The rotor core of a servo motor: a 90 mm stack of sheets on the shaft, carrying surface magnets.
- Eight rows of magnets, 16 wide and flat underneath, 4 thick at the middle, 58 across when fitted. They need locating sideways for gluing.
- Shaft seat 32.08, knurled, pressed.
- Four M3 rods on a 43 circle clamp the stack between end plates, whose holes stand 90° apart and 3.75° off midway between magnet rows, to one side in the front half and to the other in the rear.
- The front and rear halves must stand 7.5° apart to cancel cogging, preferably with one sheet.
- Low inertia.
- The sheet is punched from the middle of a stator sheet with a 60 bore.
- 1,800,000 a year.

It is stamped from the steel that the stator's sheet would otherwise waste, M400-50A at 0.5, so 180 make the stack.

Eight flats, 50 across, seat the magnets. A nib between each two rises 0.7 above the flats and leaves 0.1 on each side of a magnet, enough to place it for gluing.

The trick is in the rod holes. They stand 3.75° off the nibs. Lay half the sheets face up and half face down on the same rods, and the two halves are offset by 7.5°, with one die and no second part.

Rod holes are 3.2 for the M3 rods. Four more holes of 7 take out weight and inertia, and leave 1.75 of steel to the bore. The bore is 32, so the shaft's seat presses in by 0.08.

CAD program (build123d, mm):

```python
"""Rotor lamination. Its holes stand half the skew off the nibs, so that the rear half of the stack, turned over on the rods, is offset by the whole."""

import math
from build123d import *

SHEET = 0.5
SLOTS = 12
POLES = 8
CORE_FLATS = 50
MAGNET_W = 16
SKEW = 180 / math.lcm(SLOTS, POLES)  # between the two halves of the rotor: half a period of the cogging, which so cancels
NIB_R = 27
CORE_BORE = 32
ROD_PCD = 43
ROD_HOLE = 3.2
LIGHT_PCD = 42.5
LIGHT_D = 7


def polar(r, degrees):
    return r * math.cos(math.radians(degrees)), r * math.sin(math.radians(degrees))


def turned(points, degrees):
    """Corners (x, y) or (x, y, radius), turned about the origin."""
    c, s = polar(1, degrees)
    return [(x * c - y * s, x * s + y * c, *rest) for x, y, *rest in points]


def outline(corners, plane=Plane.XY):
    """A sketch through corners (x, y); a third number rounds that corner."""
    with BuildSketch() as flat:
        with BuildLine():
            Polyline(*[c[:2] for c in corners], close=True)
        make_face()
        for x, y, *radius in corners:
            if radius:
                fillet(flat.vertices().sort_by_distance((x, y, 0))[0], radius[0])
    return plane * flat.sketch


def core_corners():
    """Eight flats for the magnets, with a nib between each two."""
    seat, half = CORE_FLATS / 2, MAGNET_W / 2 + 0.1
    nib_x = (NIB_R - half * math.sin(math.pi / POLES)) / math.cos(math.pi / POLES)
    pole = [(nib_x, -half, 0.3), (seat, -half), (seat, half), (nib_x, half, 0.3)]
    return [corner for k in range(POLES) for corner in turned(pole, 360 / POLES * k)]


ROD_ANGLE = 180 / POLES
RODS = [polar(ROD_PCD / 2, ROD_ANGLE + 90 * k) for k in range(4)]
ROD_HOLES = turned(RODS, SKEW / 2)
LIGHT_HOLES = [polar(LIGHT_PCD / 2, ROD_ANGLE + SKEW / 2 + 45 + 90 * k) for k in range(4)]

with BuildPart() as lamination:
    with BuildSketch():
        add(outline(core_corners()))
        Circle(CORE_BORE / 2, mode=Mode.SUBTRACT)
        with Locations(*ROD_HOLES):
            Circle(ROD_HOLE / 2, mode=Mode.SUBTRACT)
        with Locations(*LIGHT_HOLES):
            Circle(LIGHT_D / 2, mode=Mode.SUBTRACT)
    extrude(amount=SHEET)

result = lamination.part
```
